The turning work table of a small dividing unit. Heights are from the body's flat top, on which it slides.

- Body: 50 mm bore below the top; a fixed line to read the rim against.
- Worm wheel: 18 mm bore, seat at -10.5; three M4 screws, evenly spaced, and a 4 mm pin opposite one of them, all at 14 mm radius, reach 6 and 5 mm past the seat.
- Ball bearing 15 x 32 x 9, from -33 to -24; an M6 screw from below, 12.5 mm into the spindle, clamps its inner ring through a flange.
- Lock pin, 4 mm, presses inwards at -5.5.
- Chuck adapter: central spigot 12 mm across, 5 long; two M6 T-nuts at 29.5 mm radius, necks 7.8 wide, heads 12.6 x 4; screws end 8.5 below the work face.
- Work face at least 90 mm across, at most 15 mm up.
- 200 N down, 8 N m; one crank turn is 10 degrees.
- 1,500 a year.

A 100 mm disc on a 15 mm spindle would turn most of a steel bar into chips, so I cast it in iron and turn it. Iron also slides well on the body, with an oil groove and an oil hole to feed the face.

The disc is 13.5 mm thick. Four T-slots, open at the rim for milling, have an 8 mm throat and a 13 mm head. They are 9 mm deep, which clears the screw ends by 0.5 mm and leaves 4.5 mm of iron below, or 3.7 mm where the oil groove passes.

Underneath, a 49.95 mm hub 8 mm deep fits the body's bore and gives the lock pin its track. Below it come the flat 36 mm wheel seat, the 18 mm wheel spigot and the ground 15 mm journal. The journal stops 0.5 mm short of the bearing's lower face, so the screw clamps the ring and not the spindle.

A 12 mm centre bore takes the adapter. The rim has 72 marks, one each 5 degrees and every second one long, to count crank turns.

The model, in FreeCAD:

```python
"""Table."""

import math
import FreeCAD as App
import Part
from FreeCAD import Vector

PLAY = 0.05
EDGE = 0.5
DRILL_POINT = 0.18  # length of a 140 degree point, as a share of the diameter
PITCH = {3: 0.5, 4: 0.7, 5: 0.8, 6: 1, 8: 1.25, 14: 1}  # metric threads
POCKET_D = 50
BEARING_W = 9
BEARING_Z = -33
BEARING_JOURNAL = 15.005
WORM_Z = -16
TABLE_D = 100
TABLE_T = 13.5
TABLE_EDGE = 1
SLOT_W, SLOT_HEAD, SLOT_LIP, SLOT_H, SLOT_END = 8, 13, 4.5, 9, 19  # special low T-slots, shallower than DIN 650, for low M6 T-nuts
RING_R, RING_W, RING_H = 42.5, 1.5, 0.8
OIL_R, OIL_ANGLE, OIL_HOLE, OIL_D, OIL_GROOVE_H = 39.5, 66, 3, 4, 0.8
DIMPLE_R, DIMPLE_ANGLE, DIMPLE_D = 46, -63, 2
CENTRE_D, CENTRE_H = 12, 10  # centre bore 12 H8
HUB_H, SEAT_D, SPINDLE_D, SPINDLE_TAP_L, DOWEL_HOLE_L = 8, 36, 18, 15, 6
RIM_TICKS, RIM_TICK_H, TICK_D, TICK_H, TICK_LONG, TICK_SHORT = 72, 0.2, 1, 0.1, 5, 3
WHEEL_W = 11
WHEEL_SCREW_R = 14
WHEEL_TAP_L = 7.5
DOWEL_D = 4
SPIGOT_PLAY = 0.03
SPINDLE_END = BEARING_Z + EDGE
X, Z = Vector(1, 0, 0), Vector(0, 0, 1)


def polar(radius, angle):
    return radius * math.cos(math.radians(angle)), radius * math.sin(math.radians(angle))


def revolved(*points):
    """A solid of revolution about Z from (radius, z) points."""
    corners = [Vector(r, 0, z) for r, z in points]
    return Part.Face(Part.makePolygon(corners + corners[:1])).revolve(Vector(), Z, 360)


def drilled(d, length, core, depth):
    """A reamed or threaded hole down from z = 0, with its core hole drilled further."""
    return revolved((0, 1), (d / 2, 1), (d / 2, -length), (core / 2, -length), (core / 2, -depth), (0, -depth - core * DRILL_POINT))


def tapped(d, thread, depth=None):
    return drilled(d, thread, d - PITCH[d], depth or thread + 3 * PITCH[d])


def ring(bore, outside, height):
    return Part.makeCylinder(outside / 2, height).cut(Part.makeCylinder(bore / 2, height))


def slot(width, bottom, top):
    """A slot along +X with a round inner end, open at the rim."""
    half, outer = width / 2, SLOT_END + TABLE_D / 2
    end = Part.Arc(Vector(SLOT_END, half, bottom), Vector(SLOT_END - half, 0, bottom), Vector(SLOT_END, -half, bottom)).toShape()
    sides = Part.makePolygon([Vector(SLOT_END, -half, bottom), Vector(outer, -half, bottom),
                              Vector(outer, half, bottom), Vector(SLOT_END, half, bottom)])
    return Part.Face(Part.Wire([end] + sides.Edges)).extrude(Vector(0, 0, top - bottom))


def ticks(d, count, every, depth=TICK_H):
    """Graduation grooves up a rim from z = 0, each so many of them long."""
    radius = d / 2 + TICK_D / 2 - depth
    return [Part.makeCylinder(TICK_D / 2, TICK_SHORT if k % every else TICK_LONG, Vector(*polar(radius, k * 360 / count), 0))
            for k in range(count)]


WHEEL_TOP = WORM_Z + WHEEL_W / 2
WHEEL_SCREWS, DOWEL = [polar(WHEEL_SCREW_R, a) for a in (0, 120, 240)], polar(WHEEL_SCREW_R, 180)
TABLE_PROFILE = [(0, SPINDLE_END), (BEARING_JOURNAL / 2 - EDGE, SPINDLE_END), (BEARING_JOURNAL / 2, SPINDLE_END + EDGE),
                 (BEARING_JOURNAL / 2, BEARING_Z + BEARING_W), ((SPINDLE_D - SPIGOT_PLAY) / 2, BEARING_Z + BEARING_W),
                 ((SPINDLE_D - SPIGOT_PLAY) / 2, WHEEL_TOP), (SEAT_D / 2, WHEEL_TOP), (SEAT_D / 2, -HUB_H),
                 ((POCKET_D - PLAY) / 2 - EDGE, -HUB_H), ((POCKET_D - PLAY) / 2, EDGE - HUB_H), ((POCKET_D - PLAY) / 2, 0), (TABLE_D / 2, 0),
                 (TABLE_D / 2, TABLE_T - TABLE_EDGE), (TABLE_D / 2 - TABLE_EDGE, TABLE_T), (0, TABLE_T)]

table = revolved(*TABLE_PROFILE)
for width, top in ((SLOT_W, TABLE_T), (SLOT_HEAD, TABLE_T - SLOT_LIP)):
    cutter = slot(width, TABLE_T - SLOT_H, top)
    for angle in (0, 90, 180, 270):
        table = table.cut(cutter.rotated(Vector(), Z, angle))
table = table.cut(ring(2 * RING_R - RING_W, 2 * RING_R + RING_W, RING_H).translated(Vector(0, 0, TABLE_T - RING_H)))
table = table.cut(Part.makeTorus(OIL_R, OIL_D / 2, Vector(0, 0, OIL_GROOVE_H - OIL_D / 2)))  # oil groove
table = table.cut(Part.makeCylinder(CENTRE_D / 2, CENTRE_H, Vector(0, 0, TABLE_T - CENTRE_H)))
table = table.cut(Part.makeCylinder(OIL_HOLE / 2, TABLE_T + 2, Vector(*polar(OIL_R, OIL_ANGLE), -1)))
table = table.cut(Part.makeCone(0, DIMPLE_D / 2, DIMPLE_D / 2, Vector(*polar(DIMPLE_R, DIMPLE_ANGLE), TABLE_T - DIMPLE_D / 2)))
table = table.cut(Part.makeCylinder(DOWEL_D / 2, DOWEL_HOLE_L, Vector(*DOWEL, WHEEL_TOP)))
for x, y in WHEEL_SCREWS:
    table = table.cut(tapped(4, WHEEL_TAP_L).rotated(Vector(), X, 180).translated(Vector(x, y, WHEEL_TOP)))
table = table.cut(tapped(6, SPINDLE_TAP_L).rotated(Vector(), X, 180).translated(Vector(0, 0, SPINDLE_END)))
table = table.cut(ticks(TABLE_D, RIM_TICKS, 2, RIM_TICK_H))

result = table.removeSplitter()
Part.show(result)
```
